- Ties the front and rear frames of a wheeled laboratory machine together, at its floor, deck and roof levels.
- Datum: rear face of the front frame; y to the rear.
- Both frames are of steel tube 38 x 38 x 2 with 3 mm corner radii. The rear frame's inner face is at y 524. At each end, two of a rail's walls meet flat tube wall and the other two lie over the frame's rounded edges.
- Cover panels and floors fill the openings beside the rails. These openings start 38 mm from the frame's outer edges.
- The machine weighs up to 150 kg. On an uneven floor two castors may carry it all, so take half, 736 N, at the middle of one rail.
- Indoors; water may be spilt.
- 320 a year, eight in each machine.

Eight equal ties per machine call for the simplest piece that bears the load: S235 square tube, 38 x 38 x 2, sawn square to 524 mm. Its section matches the frames, so its faces line up with theirs and the panel openings stay true.

736 N at mid-span gives 736 x 524 / 4 = 96 Nm. Divided by about 3160 mm³ that is 30 MPa, even if the welded ends are counted as free to turn.

Both ends butt against the frames, whose rounded edges leave grooves up to 3 mm wide along two sides; the weld fills these. The ends are welded all round, which shuts the tube. Air heated by the last weld would then blow out through the molten metal. A 4 mm hole through one wall, at the middle of the length, lets it escape. The rail is fitted with this hole underneath, where spilt water can't collect in it. Powder coating follows with the whole frame.

The part in FreeCAD (millimetres):

```python
"""Cross rail. Its x is the brief's y, from the front frame's rear face to the rear; z is up."""

import FreeCAD as App
import Part
from FreeCAD import Vector

X = Vector(1, 0, 0)
Z = Vector(0, 0, 1)
DEPTH = 600
TUBE, TUBE_WALL, TUBE_R = 38, 2, 3
TUBE_VENT = 4
SIDE_OPEN = DEPTH - 2 * TUBE


def rounded_bar(length, wide, r):
    """Square bar along x, centred on the tube's axis, with its long edges rounded."""
    bar = Part.makeBox(length, wide, wide, Vector(0, -wide / 2, (TUBE - wide) / 2))
    long_edges = [e for e in bar.Edges if abs(e.Length - length) < 1e-6]
    return bar.makeFillet(r, long_edges)


def frame_tube(length):
    """Square tube along x with its outer face on z = 0."""
    outer = rounded_bar(length, TUBE, TUBE_R)
    inner = rounded_bar(length, TUBE - 2 * TUBE_WALL, TUBE_R - TUBE_WALL)
    return outer.cut(inner)


rail = frame_tube(SIDE_OPEN)
vent = Part.makeCylinder(TUBE_VENT / 2, TUBE_WALL, X * (SIDE_OPEN / 2), Z)
rail = rail.cut(vent)  # vents the tube as it is welded shut

result = rail
Part.show(result)
```
